- A survey drone's camera looks down through a round pane in the belly. This piece seats the pane on the curved skin.
- Datum: the camera's axis, and the pane's flat underside.
- Pane: 66 mm across, 2 mm thick.
- Belly opening and clear view: 50 mm.
- The skin's inner face lies 4.2 to 4.8 mm below the datum along the aircraft's centreline, deepest at the rear, and about 2.6 mm below it at 33 mm to either side.
- Strips along the belly seam end 34 mm ahead of and behind the axis.
- It is fitted from above, through a 68 mm hole in a tray.
- Load: the pane's weight and light air pressure. Damp and dust must stay out.
- 60 a year.

A flat pane can't seal on a curved belly, so this ring has one flat face and one that follows the skin.

It is 66 mm outside, the same as the pane, which passes the 68 mm hole in the tray and stops 1 mm short of the seam strips. The 50 mm bore keeps the whole view open. That leaves an 8 mm wide land for glue on both faces.

Thickness runs from about 4.7 mm at the rear to 2.5 mm at the sides. The underside is set 0.1 mm off the skin for the bond.

Printing suits a small piece with one free-form face at 60 a year, as it needs no tool. It is printed solid in ASA, which stands sunlight, with the flat face down so that the pane's seat comes out true.

CAD program (build123d, mm):

```python
"""Camera frame. Bonded inside the belly, round the payload's window.
Drawn in the aircraft's frame, with x forward, z up and the nose's tip at x = 0: the camera's axis is at x = -595, y = 0, and the pane's underside at z = 190."""

import math
from functools import cache
from build123d import *

LEFT, RIGHT = SIDES = (1, -1)
UPPER, LOWER = 1, -1
GLUE = 0.1  # bond line
DRAFT = math.tan(math.radians(1.5))
HULL_ROWS = [(0, 6, 305, 312, 298), (-5, 13, 305, 321, 291), (-14, 20, 306, 331, 285), (-40, 33, 308, 351, 272),
             (-100, 57, 313, 389, 252), (-200, 85, 321, 438, 226), (-340, 111, 333, 483, 202), (-480, 123, 345, 505, 188),
             (-620, 126, 356, 512, 184), (-800, 122, 368, 504, 191), (-1000, 113, 377, 488, 211), (-1150, 105, 382, 476, 228),
             (-1310, 97, 385, 462, 241), (-1500, 83, 385, 444, 248), (-1715, 62, 385, 424, 250), (-1760, 57, 385, 420, 250)]
BACK_SHAPE = [(1, 0), (0.84, 0.4), (0.72, 0.9), (0.6, 1), (0, 1)]
BELLY_SHAPE = [(1, 0), (0.94, 0.4), (0.88, 0.9), (0.7, 1), (0, 1)]
SHELL_WALL = 1.2
CAMERA_X = -595
CAMERA_D = 50
CAMERA_FRAME = 66
PANE_Z = 190
LAP_SEAT = SHELL_WALL + GLUE


def steps(start, end, count):
    return [start + (end - start) * k / (count - 1) for k in range(count)]


def between(rows, at):
    """The row at that station, on smooth curves through the given rows."""
    rows = sorted(rows)
    k = max(0, min(len(rows) - 2, sum(r[0] <= at for r in rows) - 1))

    def slope(i, n):
        a, b, c = rows[max(i - 1, 0)], rows[i], rows[min(i + 1, len(rows) - 1)]
        if a is b or b is c:
            return (c[n] - a[n]) / (c[0] - a[0])
        return ((b[n] - a[n]) / (b[0] - a[0]) * (c[0] - b[0]) + (c[n] - b[n]) / (c[0] - b[0]) * (b[0] - a[0])) / (c[0] - a[0])

    h = rows[k + 1][0] - rows[k][0]
    t = (at - rows[k][0]) / h
    return [(1 + 2 * t) * (1 - t) ** 2 * rows[k][n] + t * (1 - t) ** 2 * h * slope(k, n)
            + t * t * (3 - 2 * t) * rows[k + 1][n] + t * t * (t - 1) * h * slope(k + 1, n) for n in range(1, len(rows[0]))]


def closed(*edges):
    """A wire through the edges in turn, with straight lines across the gaps."""
    joined = []
    for edge, after in zip(edges, edges[1:] + edges[:1]):
        joined += [edge] + ([Edge.make_line(edge @ 1, after @ 0)] if (edge @ 1 - after @ 0).length > 1e-6 else [])
    return Wire(joined)


def inset_row(rows, x, inset):
    """The row at x, and how far each size is to be drawn in to leave a wall of that thickness."""
    row, ahead = between(rows, x), between(rows, x + 0.1)
    return row, [inset * math.hypot(1, (b - a) / 0.1) for a, b in zip(row, ahead)]


def hull_row(x, inset=0.0):
    (width, crease, back, belly), wall = inset_row(HULL_ROWS, x, inset)
    return width - wall[0], crease, back - wall[2], belly + wall[3]


def hull_quarter(row, level):
    """Control points (y, z) from the crease to the back or the belly, where the halves meet with draft."""
    width, crease, back, belly = row
    z, shape = (back, BACK_SHAPE) if level == UPPER else (belly, BELLY_SHAPE)
    return [(width * u, crease + (z - crease) * v - level * DRAFT * width * u * (v == 1)) for u, v in shape]


def hull_section(row, x, half=False):
    arcs = [[(x, side * y, z) for y, z in hull_quarter(row, level)[::-side * level]]
            for side, level in ((LEFT, UPPER), (LEFT, LOWER), (RIGHT, LOWER), (RIGHT, UPPER))]
    return closed(*(Edge.make_bezier(*arc) for arc in arcs[:2 if half else 4]))


def hull_stations(start, end):
    """Closer together toward both ends."""
    return [start + (end - start) * (1 - math.cos(angle)) / 2 for angle in steps(0, math.pi, max(12, round(abs(start - end) / 24)))]


@cache
def hull(start, end, inset=0.0, half=False):
    """The fuselage between two stations, or its left half."""
    return Solid.make_loft([hull_section(hull_row(x, inset), x, half) for x in hull_stations(start, end)])


with BuildPart() as frame:
    with BuildSketch(Plane.XY.offset(PANE_Z)):
        with Locations((CAMERA_X, 0)):
            Circle(CAMERA_FRAME / 2)
            Circle(CAMERA_D / 2, mode=Mode.SUBTRACT)
    extrude(amount=-10)
    add(hull(CAMERA_X + CAMERA_FRAME, CAMERA_X - CAMERA_FRAME, LAP_SEAT), mode=Mode.INTERSECT)

result = frame.part
```
